- The rim that meets a wall before a drone's propeller does.
- Datum: the rotor's axis; 0° points outward along the arm.
- Three posts, 6 mm round with M3 threads, stand on it at radius 252, at 0° and ±33.5°.
- At ±38° on the same radius a 1 mm wire hooks through it from above, and ties it to the next guard with 1.5 N.
- A snap clip closes each hook. It slides over the rim's end with a mouth 1.1 high, and its back stands 3.65 from the wire's axis.
- The blades reach radius 203.
- A wall pushes it level, toward the rotor, with 11 N at any point.
- 240 a year, outdoors, carried at the arm's tip.

1. The push is level, so the strip lies flat and meets it with its 8 mm width. Between posts about 147 apart, 11 N gives some 400 N mm. At 8 × 0.8 the modulus is 8.5 mm³, and the stress about 47 MPa of 7075-T6's 500.
2. Turned on edge, the same strip would be a hundred times less stiff against the wall.
3. At 0.8 thick it enters the clip's 1.1 mouth. The rounded ends have a radius of 4 about the hook holes, which suits the clip's back.
4. The 2 mm hook holes let a bent 1 mm wire turn in.
5. The inner edge stays 45 clear of the blade tips.

The curve is routed from flat sheet, so nothing has to be rolled to radius, and then anodised.

The part in CadQuery (millimetres):

```python
"""Guard arc. The origin is the rotor's axis."""

from math import cos, radians, sin
import cadquery as cq

SHEET = 0.8
M3_CLEAR = 3.2
MOTOR_X = 350
GUARD_R, POST_ANGLE, HOOK_ANGLE, STRIP_W = 252, 33.5, 38, 8
HOOK_HOLE = 2


def polar(r, angle):
    return r * cos(radians(angle)), r * sin(radians(angle))


GUARD_POSTS = [(MOTOR_X + polar(GUARD_R, a)[0], polar(GUARD_R, a)[1]) for a in (-POST_ANGLE, 0, POST_ANGLE)]

r_in, r_out = GUARD_R - STRIP_W / 2, GUARD_R + STRIP_W / 2
hook_x, hook_y = polar(GUARD_R, HOOK_ANGLE)
cap_x, cap_y = polar(STRIP_W / 2, HOOK_ANGLE + 90)
tip_x, tip_y = hook_x + cap_x, hook_y + cap_y

result = (
    cq.Workplane("XY")
    .moveTo(*polar(r_out, -HOOK_ANGLE))
    .threePointArc((r_out, 0), polar(r_out, HOOK_ANGLE))
    .threePointArc((tip_x, tip_y), polar(r_in, HOOK_ANGLE))
    .threePointArc((r_in, 0), polar(r_in, -HOOK_ANGLE))
    .threePointArc((tip_x, -tip_y), polar(r_out, -HOOK_ANGLE))
    .close()
    .pushPoints([(x - MOTOR_X, y) for x, y in GUARD_POSTS])
    .circle(M3_CLEAR / 2)
    .pushPoints([(hook_x, hook_y), (hook_x, -hook_y)])
    .circle(HOOK_HOLE / 2)
    .extrude(SHEET)
)
```
